A robot arm's base joint has a frameless motor behind its reducer. This part carries the stator, front bearing and shaft seal. Distances run rearward from the reducer's rear face.

- Reducer: 142 mm across, with a 118 H7 recess 3.5 deep. Eight M6 screws on a 128 circle pass through it and this part into the base, at 22.5, 62.5, 117.5, 157.5, 202.5, 247.5, 292.5 and 337.5°.
- Base: seat at 8, then a ring of 90 bore, with a half-round notch of 16 diameter at 90° that lets the motor lead pass.
- Seal 35 x 42 x 4, from -3 to 1. Bearing 35 x 47 x 7, from 3 to 10.
- Stator: bonded steel stack, 76 across, from 16 to 52; end windings 70 across.
- Rear cover: seats at 62, spigot 76 x 3, four M3 screws on an 82 circle, at 45, 135, 225 and 315°.
- Motor lead: 5 thick, in an 8 wide slide-in grommet, leaving at 90° near the rear.
- The reducer's 433 Nm peak reaction passes through the screwed joint.
- 100 a year.

The stator decides the material. Aluminium grows about 0.046 mm more than the steel stack across 76 mm for every 50 K, which is more than the 0.04 mm bond gap. I take C45 and turn it from bar, as nearly every surface is round.

An 8 mm flange fills the space between reducer and base. The screws clamp it, and friction carries the torque: 433/(8 x 0.15 x 0.064) = 5.6 kN per M6. A 3 mm pilot centres the housing in the reducer.

Behind the flange the body is 88 mm across, so it passes the base's ring with 1 mm all round. That leaves a 6 mm wall round the stator, enough for the cover's M3 threads. The stator stops against a 1 mm shoulder.

The lead's slot is 8 wide, 10 deep and open at the rear rim. The lead slides in together with the stator and never has to be threaded through a hole.

The model, in build123d:

```python
"""Motor housing 32H."""

from dataclasses import dataclass, replace
from math import cos, hypot, radians, sin, tan
from build123d import *

SLIP = 0.03  # play of a pilot, taken off the shaft
BOND = 0.04  # play of a seat that takes retaining compound
CLOCK = 5  # degrees that two screws of a circle stand out of step, so that it fits one way only


@dataclass(frozen=True)
class Drive:
    """A frameless servo motor with brake and resolver behind a strain wave reducer. The output face is z = 0."""

    size: str
    ratio: int
    d: float  # reducer case
    length: float
    roller: float  # half the width of the crossed rollers
    output: float  # output flange and its pilot recess
    recess: float
    pilot: float  # H7 recess for the motor
    flange_t: float
    can: float
    stator: float
    stack: float
    winding: float
    magnet: float
    shaft: float
    bore: float
    bearing: str
    shield_t: float
    brake: float
    brake_l: float
    resolver_l: float
    case_screws: tuple  # thread, length, count, circle
    output_screws: tuple  # thread, count, circle
    dowel: tuple  # diameter, length, radius
    small_screw: float
    ring: float  # length of the link's ring that the case is screwed to
    notch: float  # the way for the motor's lead through that ring
    lead: float
    lead_slot: float  # in the rim of the motor's housing

    bearing_seat = property(lambda s: BEARINGS[s.bearing][1] + BOND)
    bearing_w = property(lambda s: BEARINGS[s.bearing][2])
    seat_d = property(lambda s: s.d + 0.1 * (s.d > 100))  # a seat too wide for the boring head is milled, and has more play
    face = property(lambda s: -s.length)
    seat = property(lambda s: s.face - s.flange_t)
    wall = property(lambda s: s.face - 3 - s.bearing_w)
    iron = property(lambda s: s.wall - WINDING_GAP - s.winding)
    back = property(lambda s: s.iron - s.stack - s.winding - LEAD_ROOM - 3)
    shield = property(lambda s: s.back - s.shield_t)
    brake_seat = property(lambda s: s.shield + REGISTER)
    resolver_seat = property(lambda s: s.brake_seat - s.brake_l)
    resolver_pilot = property(lambda s: s.stub + 13)
    tail = property(lambda s: s.resolver_seat - s.resolver_l)
    nose = property(lambda s: s.face + 4 + s.length // 4)
    floor = property(lambda s: -(s.length // 2))  # of the boss inside the flexspline's cup
    track = property(lambda s: s.shaft - 5)  # a hollow shaft runs on into a seal in that floor
    hub = property(lambda s: s.stub + 7)  # of the brake, across its flats; brake and disc pass over the resolver's rotor
    stub = property(lambda s: s.shaft - 2)
    body = property(lambda s: s.shaft + (3 if s.shaft > 10 else 2))
    flat = property(lambda s: s.stub / 2 - 0.7)


BEARINGS = {"688": (8, 16, 5), "6802": (15, 24, 5), "6805": (25, 37, 7), "6806": (30, 42, 7), "6807": (35, 47, 7), "61809": (45, 58, 7),
            "6705": (25, 32, 4), "61814": (70, 90, 10), "61818": (90, 115, 13)}
HOLLOW = Drive("32H", 100, 142, 47, 4, 110, 44, 118, 8, 88, 76, 36, 4, 52, 35, 25, "6807", 8, 72, 22, 14, (6, 60, 8, 128), (8, 8, 58), (6, 16, 29), 3, 14, 16, 5, 8)
WINDING_GAP, LEAD_ROOM, STATOR_STEP = 2, 3, 1  # air round the end windings; behind them, for the lead's cores; the stator's shoulder
REGISTER = 1.5
PITCH = {2: 0.4, 2.5: 0.45, 3: 0.5, 4: 0.7, 5: 0.8, 6: 1, 8: 1.25, 10: 1.5, 12: 1.75, 16: 2}
WASHERS = {8: (8.4, 16, 1.6), 12: (13, 24, 2.5)}  # ISO 7089
CLEARANCE = {2: 2.4, 2.5: 2.9, 3: 3.4, 4: 4.5, 5: 5.5, 6: 6.6, 8: 9, 12: 13.5}
SINK = {2: 4.4, 2.5: 5, 3: 6, 4: 7.5, 5: 9.5, 6: 11, 8: 14, 12: 20}
DOWN = Rot(180, 0, 0)


def polar(r, angle, centre=(0, 0)):
    return centre[0] + r * cos(radians(angle)), centre[1] + r * sin(radians(angle))


def circle_of(count, pcd, first=None):
    first = 180 / count if first is None else first
    return tuple(polar(pcd / 2, first + k * 360 / count) for k in range(count))


def clock_angles(count, turn=0, step=CLOCK):
    return [turn + (k + 0.5) * 360 / count + step * ((k == count - 1) - (k == 0)) for k in range(count)]


def clocked(count, pcd, turn=0, step=CLOCK):
    return tuple(polar(pcd / 2, angle) for angle in clock_angles(count, turn, step))


@dataclass(frozen=True)
class Holes:
    """Like holes in one face, whose z points out of the metal. kind: drill, flat (bottomed), tap or ream.
    sunk: depth of a counterbore of diameter sink; without it, a countersink."""

    kind: str
    d: float
    depth: float
    face: Location
    spots: tuple = ((0, 0),)
    through: bool = False
    sink: float = 0
    sunk: float = 0
    fine: float = 0

    pitch = property(lambda s: s.fine or PITCH[s.d])
    drill = property(lambda s: round(s.d - s.pitch + 0.001, 2 if s.d <= 3 else 1) if s.kind == "tap" else s.d)
    drilled = property(lambda s: s.depth + (0 if s.through else 2 * s.pitch if s.kind == "tap" else 1 if s.kind == "ream" else 0))

    def at(self, place):
        return replace(self, face=place * self.face)

    def places(self):
        return [self.face * Pos(*spot) for spot in self.spots]

    def threads(self):
        return [{"male": False, "d": self.d, "pitch": self.pitch, "from": list(p.position), "to": list((p * Pos(0, 0, -self.depth)).position)}
                for p in self.places()]


@dataclass(frozen=True)
class Screws:
    """Like screws whose heads bear on one face; grip is what they clamp."""

    d: float
    length: float
    grip: float
    face: Location
    spots: tuple = ((0, 0),)
    standard: str = "ISO4762"

    label = property(lambda s: f"{s.standard} M{s.d:g}x{s.length:g}")

    def at(self, place):
        return replace(self, face=place * self.face)

    def places(self):
        return [self.face * Pos(*spot) for spot in self.spots]

    def clear(self, sunk=0, depth=None):
        return Holes("drill", CLEARANCE[self.d], (depth or self.grip) + sunk, self.face * Pos(0, 0, sunk), self.spots, True,
                     SINK[self.d] if sunk else 0, sunk)

    def washer_places(self):
        return [place * Pos(0, 0, -WASHERS[self.d][2]) for place in self.places()]

    def spot_faced(self, sunk):
        """Clearance holes, each with a seat for a washer."""
        _, outside, t = WASHERS[self.d]
        return Holes("drill", CLEARANCE[self.d], self.grip - t + sunk, self.face * Pos(0, 0, sunk - t), self.spots, True, outside + 1, sunk)

    def tapped(self, through=0):
        depth = through or round(self.length - self.grip + 2 * PITCH[self.d], 1)
        return Holes("tap", self.d, depth, self.face * Pos(0, 0, -self.grip), self.spots, bool(through))


def drill(*patterns):
    """Cuts the holes into the part that is being built."""
    cutters = []
    for h in patterns:
        r, tip = h.d / 2, 0 if h.through or h.kind == "flat" else h.drill / 2 * tan(radians(31))
        mouth = [(0, 0), (h.sink / 2, 0), (h.sink / 2, -h.sunk), (r, -h.sunk)] if h.sunk else [(0, 0), (r, 0)]
        mouth = [(0, 0), (h.sink / 2, 0), (r, r - h.sink / 2)] if h.sink and not h.sunk else mouth
        end = [(h.drill / 2, -h.depth), (h.drill / 2, -h.drilled)] if h.drilled > h.depth else []
        cutter = solid_of([*mouth, (r, -h.depth), *end, (0, -h.drilled - tip)])
        cutters += [place * cutter for place in h.places()]
    add(cutters, mode=Mode.SUBTRACT)


def broken(points):
    """The outline with its corners cut: a third number on a point is the size of its chamfer."""
    out = []
    for before, p, after in zip([points[-1], *points], points, [*points[1:], points[0]]):
        for q in (before, after) if len(p) > 2 else (None,):
            share = p[2] / hypot(q[0] - p[0], q[1] - p[1]) if q else 0
            out.append((p[0] + (q[0] - p[0]) * share, p[1] + (q[1] - p[1]) * share) if q else tuple(p))
    return [p for p, q in zip(out, [*out[1:], out[0]]) if hypot(p[0] - q[0], p[1] - q[1]) > 1e-6]


def shape(points, plane=Plane.XZ, r=0):
    """A polygon; on the default plane it is the half section (radius, z) of a turned piece."""
    points = broken(points)
    area = sum(p[0] * q[1] - q[0] * p[1] for p, q in zip(points, [*points[1:], points[0]]))
    with BuildSketch(plane) as sketch:
        Polygon(*(points if area > 0 else points[::-1]), align=None)
        if r:
            fillet(sketch.vertices(), r)
    return sketch.sketch


def solid_of(points):
    with BuildPart() as part:
        revolve(shape(points), Axis.Z)
    return part.part


def oblong(x0, x1, y0, y1, plane=Plane.XY, r=0):
    return shape([(x0, y0), (x1, y0), (x1, y1), (x0, y1)], plane, r)


def block(x0, x1, y0, y1, z0, z1, r=0):
    with BuildPart() as part:
        extrude(oblong(x0, x1, y0, y1, Plane.XY.offset(z0)), z1 - z0)
        if r:
            fillet(part.edges(), r)
    return part.part


def case_screws(u):
    d, length, count, pcd = u.case_screws
    grip = length - 2 * d
    return Screws(d, length, grip, Pos(0, 0, u.seat + grip), clocked(count, pcd, 90, -CLOCK))  # the wide gap is at the lead's notch


def shield_screws(u):
    return Screws(u.small_screw, {3: 14, 2.5: 12, 2: 10}[u.small_screw], u.shield_t, Pos(0, 0, u.shield) * DOWN, circle_of(4, (u.can + u.stator) / 2))


def lead_slot_depth(u):
    return u.lead + 5


def motor_housing_section(u):
    seal, lip, top = u.shaft / 2 + 3.5, u.shaft / 2 + 2.5, u.face + 3
    return [(lip, u.face - 1), (seal, u.face - 1), (seal, top, 0.4), ((u.pilot - SLIP) / 2, top, 0.5), ((u.pilot - SLIP) / 2, u.face),
            (u.d / 2 - 0.2, u.face, 0.4),
            (u.d / 2 - 0.2, u.seat, 0.6), (u.can / 2, u.seat), (u.can / 2, u.back, 0.5), (u.stator / 2, u.back, 0.4), (u.stator / 2, u.iron),
            (u.stator / 2 - STATOR_STEP, u.iron),
            (u.stator / 2 - STATOR_STEP, u.wall), (u.bearing_seat / 2, u.wall, 0.4), (u.bearing_seat / 2, u.face - 3), (lip, u.face - 3)]


def motor_housing_holes(u):
    screws = case_screws(u)
    return [Holes("drill", CLEARANCE[screws.d], u.flange_t, Pos(0, 0, u.face), screws.spots, True), shield_screws(u).tapped()]


def through(p, face, spots=((0, 0),), bite=17, cells=1, d=None, sunk=True):
    """Screws that pass through a profile into what lies behind, sunk to the floor of its slot or not. face: where they leave the profile."""
    grip = cells * p.cell - p.floor * sunk
    return Screws(d or p.thread, 5 * round((grip + bite) / 5), grip, face * Pos(0, 0, grip), spots)


u = HOLLOW

with BuildPart() as part:
    revolve(shape(motor_housing_section(u)), Axis.Z)
    add(block(-u.lead_slot / 2, u.lead_slot / 2, 0, u.can, u.back, u.back + lead_slot_depth(u)), mode=Mode.SUBTRACT)
    drill(*motor_housing_holes(u))

result = part.part
```
